A forklift's steered wheel drive hangs under this part, which lies on two 25 mm walls, 470 mm apart inside, with four M12 threads in each at -165, -25, 115 and 255 mm from the steering axis (150 a year). From below comes a slewing ring, 350 mm across, its top 2 mm above the walls, with twelve M10 threads on a 326 mm circle and two 10 mm pins, 10 mm proud, at left and right on that circle, their spacing true to ±0.35; a 200 mm motor rises through its middle, and a lug pointing back (radius 110 to 139, ±22°, up to 22 mm above the walls) turns with it and must be stopped at ±95°. A steering gearmotor (50 mm pilot, M8 on a 70 mm square) stands 214.5 mm ahead, its pinion meshing with the ring's gear, two guards need M6 threads at -180 and 273, ±150, and the loads are 22 kN upward, 9 kN sideways at the floor 548 mm below, and 1,500 N m of steering.

Two things matter here: the gear distance of 214.5 mm, and a stiff seat for the ring. One S355 plate, 477 x 520 x 30 mm, does both. It is flame-cut and jig-drilled, then milled in one set-up at every face that sets the gears.

The ring sits in a 353 mm recess, 2 mm deep, which matches its height above the walls. One pin enters a 10.03 mm hole. The other enters a slot, 12 x 10.05, that points at the first. The slot gives ±1.0 mm along the pins' line, against a scatter of ±0.35, and still holds the ring from turning. Both are 12 mm deep and leave 16 mm of plate above. The pins only locate; the clamped screws carry the load.

The middle opening is 212 mm across. Towards the rear it widens to a radius of 142 mm over ±117°. Less the lug's own 22°, its ends stop the lug at 95°, within the plate's thickness, so no separate stops are needed.

CAD program (CadQuery, mm):

```python
"""Drive plate. One dowel of the slewing ring enters a hole, the other a slot that points at it. Both are cut in one set-up with the gearmotor's pilot and set the gears' distance"""

from math import cos, radians, sin
import cadquery as cq

PITCH = {3: 0.5, 4: 0.7, 5: 0.8, 6: 1, 8: 1.25, 10: 1.5, 12: 1.75, 16: 2, 20: 2.5}
CLEAR = {3: 3.4, 4: 4.5, 5: 5.5, 6: 6.6, 8: 9, 10: 11, 12: 13.5, 16: 17.5, 20: 22}
WELL_Y, CHEEK_T, CHEEK_TOP = 235, 25, 548
STEER_X = -1390
DRIVE_PLATE_T, DRIVE_PLATE_BOLTS = 30, (-1555, -1415, -1275, -1135)
SLEW_Z = 500
SLEW_OUTER_PCD = 326
SLEW_H = 50
SLEW_SEAT_D = 353
SLEW_SEAT = SLEW_Z + SLEW_H - CHEEK_TOP  # the ring bears on a seat that is milled so deep into the plate, flat to 0.1
DOWEL_HOLE_D, DOWEL_SLOT, DOWEL_SEAT_DEPTH, DOWEL_SEAT_EDGE = 10.03, (12, 10.05), 12, 0.5  # their slip fits in the drive plate
STEER_STOP = 95
STEER_LUG_R = (110, 139)
STEER_LUG_HALF = 22
MODULE = 3
GEAR_TEETH = 123
PINION_TEETH = 20
PINION_X = STEER_X + MODULE * (GEAR_TEETH + PINION_TEETH) / 2
PLATE_X = (-192, 285)
GUARD_SCREW_IN = 12
GUARD_SCREW_Y = 150
GEARMOTOR_PITCH = 70
GEARMOTOR_PILOT = 50
GEARMOTOR_LEAD_IN = 52
SIDES = (1, -1)  # left, right


def sector(radius, middle, half, depth):
    """A slice of a disc, so many degrees to each side of a direction."""
    turns = [radians(middle + k * half) for k in (-1, 0, 1)]
    rim = [(radius * cos(t), radius * sin(t)) for t in turns]
    return cq.Workplane("XY").lineTo(*rim[0]).threePointArc(rim[1], rim[2]).close().extrude(depth)


def tapped(size, depth):
    """Blind threads, drilled three pitches deeper."""
    core = size - PITCH[size]
    end = depth + 3 * PITCH[size]
    return (
        cq.Workplane("XZ")
        .polyline([(0, 0), (size / 2, 0), (size / 2, -depth), (core / 2, -depth), (core / 2, -end), (0, -end - 0.3 * core)])
        .close()
        .revolve(360, (0, 0), (0, 1))
    )


def both_sides(points):
    return [(x, s * y) for s in SIDES for x, y in points]


RING_DOWELS = [(0, SLEW_OUTER_PCD / 2), (0, -SLEW_OUTER_PCD / 2)]
GUARD_SCREWS = both_sides([(PLATE_X[0] + GUARD_SCREW_IN, GUARD_SCREW_Y), (PLATE_X[1] - GUARD_SCREW_IN, GUARD_SCREW_Y)])


def drive_plate_blank(pilot=GEARMOTOR_PILOT):
    """The ends of its opening's wide part stop the steering lug"""
    pinion = (PINION_X - STEER_X, 0)
    plate = (
        cq.Workplane("XY")
        .moveTo(sum(PLATE_X) / 2, 0)
        .rect(PLATE_X[1] - PLATE_X[0], 2 * (WELL_Y + CHEEK_T))
        .extrude(DRIVE_PLATE_T)
        .edges("|Z")
        .fillet(10)
        .pushPoints([pinion])
        .circle(pilot / 2)
        .cutBlind(DRIVE_PLATE_T)
        .edges(cq.selectors.NearestToPointSelector((*pinion, DRIVE_PLATE_T)))
        .chamfer((GEARMOTOR_LEAD_IN - pilot) / 2)
        .pushPoints([(0, 0)])
        .circle(STEER_LUG_R[0] - 4)
        .cutBlind(DRIVE_PLATE_T)
        .cut(sector(STEER_LUG_R[1] + 3, 180, STEER_LUG_HALF + STEER_STOP, DRIVE_PLATE_T))
        .polarArray(SLEW_OUTER_PCD / 2, 15, 360, 12)
        .circle(CLEAR[10] / 2)
        .cutBlind(DRIVE_PLATE_T)
        .pushPoints(both_sides([(x - STEER_X, WELL_Y + CHEEK_T / 2) for x in DRIVE_PLATE_BOLTS]))
        .circle(CLEAR[12] / 2)
        .cutBlind(DRIVE_PLATE_T)
        .pushPoints(both_sides([(pinion[0] + s * GEARMOTOR_PITCH / 2, GEARMOTOR_PITCH / 2) for s in SIDES]))
        .circle(8 / 2)
        .cutBlind(DRIVE_PLATE_T)
    )
    thread = tapped(6, 12)
    for x, y in GUARD_SCREWS:
        plate = plate.cut(thread.translate((x, y, DRIVE_PLATE_T)))
    return plate


seat = cq.Workplane("XY").circle(SLEW_SEAT_D / 2).extrude(SLEW_SEAT)
dowel_hole = (
    cq.Workplane("XY", origin=(*RING_DOWELS[0], SLEW_SEAT))
    .circle(DOWEL_HOLE_D / 2)
    .extrude(DOWEL_SEAT_DEPTH)
)
dowel_slot = (
    cq.Workplane("XY", origin=(*RING_DOWELS[1], SLEW_SEAT))
    .slot2D(*DOWEL_SLOT, 90)
    .extrude(DOWEL_SEAT_DEPTH)
)

# the dowels' edges on the seat
hole_edge, slot_edge = [
    cq.selectors.BoxSelector((x - 8, y - 8, SLEW_SEAT - 0.1), (x + 8, y + 8, SLEW_SEAT + 0.1), boundingbox=True)
    for x, y in RING_DOWELS
]

result = (
    drive_plate_blank()
    .cut(seat)
    .cut(dowel_hole)
    .cut(dowel_slot)
    .edges(hole_edge + slot_edge)
    .chamfer(DOWEL_SEAT_EDGE)
)
```
